A drone's fuel tank hangs in two straps. Each strap needs a cross-member above the tank to hang from.

- Two upright plates, 4 mm thick, stand with inner faces 182 mm apart. Each has a slot 24.2 x 4.2 mm for this part's end.
- The tank is 170 mm wide and lies against the part's underside. Its long edges are rounded to a 30 mm radius, which leaves room for the strap to come up beside the flat top.
- The strap is 20 mm wide and 1.5 mm thick. It loops round the tank and hangs from this part.
- Tank and fuel weigh 6.6 kg, shared by two members, at up to 3 g: 97 N each.
- It is fitted before the pod is closed and stays for life, in a bay where fuel may drip.
- Yearly need: 200.

The part is a short beam loaded near its ends. Laser-cut plywood, 4 mm thick, glues straight into the side plates, and varnish can protect it from fuel.

The body is 44 mm wide and 181.8 mm long, so it just fits between the plates. A tab 24 mm wide at each end goes through the plate and ends flush with its outer face.

The strap slots are 22 x 8 mm, from 66 to 74 mm off the centreline, which lets a 20 mm strap thread easily. The strap bears on the slot's inner edge, 25 mm from the plate. Half of 97 N there gives 1.2 N m. Beside the slot only 22 mm of width is left, with a section modulus of 59 mm³, so the stress is about 21 MPa. Birch plywood stands roughly 40 MPa along its face grain, but three-ply sheet this thin only about 10 MPa across it, so the bar must be cut with the face grain along its length. That section sets the 44 mm width; the middle of the bar sees half the stress.

CAD program (CadQuery, mm):

```python
"""Tank bar."""

import cadquery as cq

BOND = 0.1  # glue line on cut and printed faces
PLY = 4
TAB = 24
ROOT_PLATE_Y = 91
BAR_W = 44
BAR_SLOT = (66, 74)
STRAP_W = 20

bar = (
    cq.Workplane("XY")
    .rect(BAR_W, 2 * (ROOT_PLATE_Y - BOND))
    .extrude(PLY)
    .union(cq.Workplane("XY").rect(TAB, 2 * (ROOT_PLATE_Y + PLY)).extrude(PLY))
    .rarray(1, sum(BAR_SLOT), 1, 2)
    .rect(STRAP_W + 2, BAR_SLOT[1] - BAR_SLOT[0])
    .cutBlind(PLY)
)

result = bar
```
